- Holds the lower corner of a plastic cover to a robot's steel base, one on each side.
- Datum: the top of a 10 mm steel deck and its straight side edge. The deck belongs to a welded, powder-coated frame.
- The cover's M5 x 10 screw comes in level from the side, 7 above the deck. It reaches 6.3 inside the deck's edge.
- The cover's inner face stands about 0.5 outside that edge. From 7 above the deck it curves inward with a radius of 13, and its flat top is 20 above the deck.
- Load: a tug of about 200 N on the cover.
- Indoors, dusty. 2,000 a year.

The screw needs a thread where the deck offers only an edge, and the cover curves in just above it. A small block standing on the deck does the job. It is S235, like the deck, so it welds on and is coated with the frame.

I cut it from 10 mm plate by laser, with the profile seen along the deck's edge. The outer top corner is cut back from 10 to 15 above the deck, 3 inward, so that it stays inside the cover's curve. In a laser outline that slope costs nothing.

The block runs 16 inward, which gives the weld some length. An M5 hole is tapped right through, 7 up. It is plugged at both ends while the frame is coated, because powder on the thread would keep the screw out. The screw holds over 6.3 mm, nearly eight turns, which is ample for 200 N. There is 2.5 mm of steel on each side of the thread.

CAD program (build123d, mm):

```python
"""Hem lug. Stands on the deck, flush with its side edge, and takes the cover's corner screw.
x runs along the edge from the lug's middle, y outward and z up; the deck's edge lies at y = 486 and its top at z = 115."""

import math
from typing import NamedTuple
from build123d import *

AHEAD, LEFT, UP = Vector(1, 0, 0), Vector(0, 1, 0), Vector(0, 0, 1)
CUT = Mode.SUBTRACT
BASE_HALF = 500
COVER_INSET = 10
COVER_Z = 112
DRAFT = 3
REAR_SEAM = -310
FRONT_SEAM = 365
SIDE_Y = (478, 486)
END_DECK_Z = (105, 115)


def outline(*corners):
    """A closed sketch through corners (u, v) or (u, v, radius)."""
    with BuildSketch(mode=Mode.PRIVATE) as sketch:
        Polygon(*[corner[:2] for corner in corners], align=None)
        for radius in sorted({corner[2] for corner in corners if len(corner) > 2}):
            fillet([sketch.vertices().sort_by_distance((*c[:2], 0))[0] for c in corners if c[2:] == (radius,)], radius)
    return sketch.sketch


def discs(d, *centres):
    with BuildSketch(mode=Mode.PRIVATE) as sketch:
        with Locations(*(centres or [(0, 0)])):
            Circle(d / 2)
    return sketch.sketch


def along_x(sketch, start, end, mode=Mode.ADD):
    """Extrudes a (y, z) sketch."""
    extrude(Plane.YZ.offset(min(start, end)) * sketch, abs(end - start), dir=AHEAD, mode=mode)


def along_y(sketch, start, end, mode=Mode.ADD):
    """Extrudes an (x, z) sketch."""
    extrude(Plane.XZ.offset(-min(start, end)) * sketch, abs(end - start), dir=LEFT, mode=mode)


def facing(at, way, x_dir=None):
    """The place whose z axis points that way."""
    way = Vector(way)
    return Plane(origin=at, z_dir=way, x_dir=x_dir or (AHEAD if abs(way.X) < 1e-9 else UP.cross(way))).location


class Screws(NamedTuple):
    """A pattern of like screws: seats are where the heads bear, out is the way the heads point."""
    kind: str
    d: int
    length: int
    out: Vector
    seats: list

    def places(self):
        return [facing(seat, self.out) for seat in self.seats]

    def side(self, s):
        """The pattern as drawn (1), or mirrored to the right side (-1)."""
        return self._replace(out=Vector(self.out.X, s * self.out.Y, self.out.Z), seats=[(x, s * y, z) for x, y, z in self.seats])


def cover_y(z):
    """Half the covers' width at a height."""
    return BASE_HALF - COVER_INSET - (z - COVER_Z) * math.tan(math.radians(DRAFT))


HEM_Z, HEM_LUG_X, HEM_LUG_T = 122, -535, 10
SIDE_COVER_SCREWS, APRON_SCREWS, NOSE_SCREWS = [
    Screws("Button", 5, 10, LEFT, [(x, cover_y(HEM_Z - 4.5), HEM_Z) for x in row])
    for row in ((REAR_SEAM + 14, FRONT_SEAM - 14), (REAR_SEAM - 14, HEM_LUG_X), (FRONT_SEAM + 14,))]

y0, y1, z = SIDE_Y[1] - 16, SIDE_Y[1], END_DECK_Z[1]
with BuildPart() as part:
    along_x(outline((y0, z), (y1, z), (y1, HEM_Z + 3), (y1 - 3, HEM_Z + 8), (y0, HEM_Z + 8)), -HEM_LUG_T / 2, HEM_LUG_T / 2)
    along_y(discs(APRON_SCREWS.d, (0, HEM_Z)), y0, y1, CUT)

result = part.part
```
